Eight upright metal forks cut into the wires of a network jack, and this insulating part supports them, guides the cap that presses the wires on with 80 N, and holds the circuit board in. Depth counts from the jack's front, x and z from its axis: the board's rear face is at depth 12.5, the metal body's room is 13.8 mm in x by 12.8 mm in z, and its two z walls end at depth 15.5 and have windows 4.6 mm wide from depth 12.5 to 13.9. The forks, 0.4 mm thick in x and 2.3 mm wide, stand at x ±4.75, z ±1.75 and ±4.7, with tips at depth 22.9; the wires, up to 1.5 mm thick, lie along x at about depth 21, levers' 1.6 mm stubs at x ±7.75, depth 15 must be kept from sliding inward, into the notches by which they entered the z walls, from x ±5.1 and depth 14.1 on, and 500,000 blocks a year go in without screws or glue. The block also holds in the jack's panel latch: its foot, at x 7.75 to 8.55, has tabs from z ±5 to ±5.6 that end at depth 17.1, and between z ±6.3 the body's x walls end at 16.9. A groove in the wall at -x, 6.3 mm wide and reaching x -7.3, is free for a key against a reversed block.

The block insulates live forks and snaps into place, so it is flame-retardant polycarbonate, tough enough for spring tongues. It is moulded along the jack's axis, and nearly every slot opens that way.

Each fork passes a slot 0.6 mm wide with a funnel below, because all eight must find their slots at once. Rails beside them rise to depth 23.3, 0.4 mm past the tips, with 1.5 mm gaps for the wires. Four posts go on to 25.15 mm and guide the cap. A recess in one rail takes a key against a reversed cap.

Two tongues, 5.8 mm long and 1.1 mm thick, carry barbs that reach 0.45 mm into the windows. The barbs catch 4.6 mm from the tongues' roots, so snapping in strains them by about 1.5 x 1.1 x 0.45 / 4.6² = 3.5%, which polycarbonate stands once. Small keys fill the space inward of the levers' stubs.

The model, in FreeCAD:

```python
"""Terminal block. A hollow base that snaps into the body, two slotted rails round the forks, and four posts that guide the cap.
Depths run from the jack's front along -y."""

import math

import FreeCAD as App
import Part
from FreeCAD import Vector

DRAFT = 0.5
PLAY = 0.05
FIT, END_PLAY = 0.1, 0.2  # clearance a side between pieces, and along a stack of them
HALF = 8.1  # half the jack's width, in z
LATCH_Z = 5
CURL_X = 9
CURL_R = 1.25
FOOT_THICK = 0.8
FOOT_X = CURL_X - CURL_R
FOOT_END = 17.1  # here the panel latch's tabs meet the block's stops, so that the panel's edge cannot push the latch back
NARROW_FLOOR = -7.3
SIDE_END = 15.5
FLANGE_END = 16.9
WINDOW_END = 13.9
ROOM_X = 6.9
ROOM_Z = 6.4
PIVOT_DEPTH = 15
STUB_D = 1.6
ENTRY_X = 5.1
BOARD_FROM = 11.5
BOARD_THICK = 1
BOARD_END = BOARD_FROM + BOARD_THICK
IDC_T = 0.4
IDC_W = 2.3
IDC_X, IDC_MIDDLE, IDC_OUTER = 4.75, 1.75, 4.7
IDCS = [(i * IDC_X, k * z) for i in (1, -1) for k in (1, -1) for z in (IDC_MIDDLE, IDC_OUTER)]
WALL = 1.1
WIRE_D = 1.5
BLOCK_Z, DECK, RAIL_X, RAIL_END, POST_END, LANE_X, BARB = 7.1, 19.9, 3.45, 23.3, 25.15, 2.2, 0.55
TONGUE_END, TONGUE_SLIT, FUNNEL = 18.3, 0.6, 0.3  # the tongues that carry the barbs, and the lead-in of the forks
KEY_W, KEY_DEEP = 1.2, 0.5  # width of the key against a reversed block, and depth of the recess for the cap's key
CAP_R = 1.8
BOTH = (1, -1)


def along(xs, zs, depths, draft=0.0):
    """Extrudes a rectangle from the first depth to the second; it narrows by the draft."""
    (x1, x2), (z1, z2) = sorted(xs), sorted(zs)
    narrowing = abs(depths[1] - depths[0]) * math.tan(math.radians(draft))  # a side
    start = (-depths[0], x1, x2, z1, z2)
    end = (-depths[1], x1 + narrowing, x2 - narrowing, z1 + narrowing, z2 - narrowing)
    low, high = sorted((start, end))
    return Part.makeWedge(low[1], low[0], low[3], high[3], high[1], low[2], high[0], low[4], high[4], high[2])


def span(half, middle=0):
    return middle - half, middle + half


x, z, step, holds = ROOM_X - FIT, ROOM_Z - FIT, SIDE_END + END_PLAY, WINDOW_END - END_PLAY
block = along(span(x), span(z), (step, BOARD_END), DRAFT)
block = block.fuse(along(span(x), span(z), (step, DECK), DRAFT))
for i in BOTH:
    block = block.fuse(along((i * RAIL_X, i * x), span(z), (DECK, RAIL_END), DRAFT))
    for k in BOTH:
        block = block.fuse(along((i * LANE_X, i * x), (k * (z - 0.5), k * BLOCK_Z), (step, DECK), DRAFT))
        block = block.fuse(along((i * RAIL_X, i * x), (k * (IDC_OUTER + WIRE_D / 2), k * BLOCK_Z), (DECK, POST_END), DRAFT))
        block = block.fuse(
            along((i * (ENTRY_X + END_PLAY), i * x), (k * (z - 0.5), k * BLOCK_Z), (step, PIVOT_DEPTH - STUB_D / 2 + FIT))
        )  # key behind a stub
block = block.removeSplitter()
tips = [e for e in block.Edges if e.CenterOfMass.y < 0.01 - POST_END and abs(e.CenterOfMass.x) > x - WALL]
block = block.makeFillet(CAP_R - WALL, tips)
for k in BOTH:
    half = LANE_X - TONGUE_SLIT - FIT
    profile = [(-BOARD_END, k * (z - 0.1)), (0.2 - holds, k * (z + BARB)), (-holds, k * (z + BARB)), (-holds, k * (z - 0.1))]
    outline = Part.makePolygon([Vector(-half, py, pz) for py, pz in profile + profile[:1]])
    barb = Part.Face(outline).extrude(Vector(2 * half, 0, 0))
    block = block.fuse(barb)
    block = block.fuse(
        along((x - 0.2, FOOT_X + FOOT_THICK), (k * (LATCH_Z + FIT), k * (ROOM_Z - END_PLAY)), (FOOT_END, FLANGE_END + 1.5))
    )  # holds the latch in
block = block.fuse(along((NARROW_FLOOR, 0.2 - x), span(KEY_W / 2), (step, BOARD_END)))  # against a reversed block
block = block.removeSplitter()
block = block.cut(along(span(x - WALL), span(z - WALL), (BOARD_END, DECK - WALL), DRAFT))
for at_x, at_z in IDCS:
    slot = span(IDC_W / 2 + PLAY, at_z)
    block = block.cut(along(span(IDC_T / 2 + FIT, at_x), slot, (DECK - WALL, POST_END), -DRAFT))
    for end, lean in ((BOARD_END, -DRAFT), (DECK - WALL / 2, 30)):
        block = block.cut(along(span(IDC_T / 2 + FIT + FUNNEL, at_x), slot, (DECK - WALL, end), lean))
    if abs(at_z) == IDC_OUTER:  # its groove would leave only a skin of the wall
        block = block.cut(
            along(span(IDC_T / 2 + FIT + FUNNEL, at_x), span(ROOM_Z - IDC_OUTER, at_z), (step, BOARD_END), -DRAFT)
        )
    block = block.cut(
        along((at_x / IDC_X * (RAIL_X - 0.1), at_x / IDC_X * x), span(WIRE_D / 2, at_z), (DECK, POST_END), -DRAFT)
    )
for i in BOTH:  # slits free the tongues that carry the barbs
    block = block.cut(along((i * (LANE_X - TONGUE_SLIT), i * (LANE_X - FIT)), span(HALF), (TONGUE_END, BOARD_END), -DRAFT))
block = block.cut(along((0.1 - RAIL_X, -RAIL_X - KEY_DEEP), span(IDC_MIDDLE), (DECK, RAIL_END), -DRAFT))

result = block.removeSplitter()
Part.show(result)
```
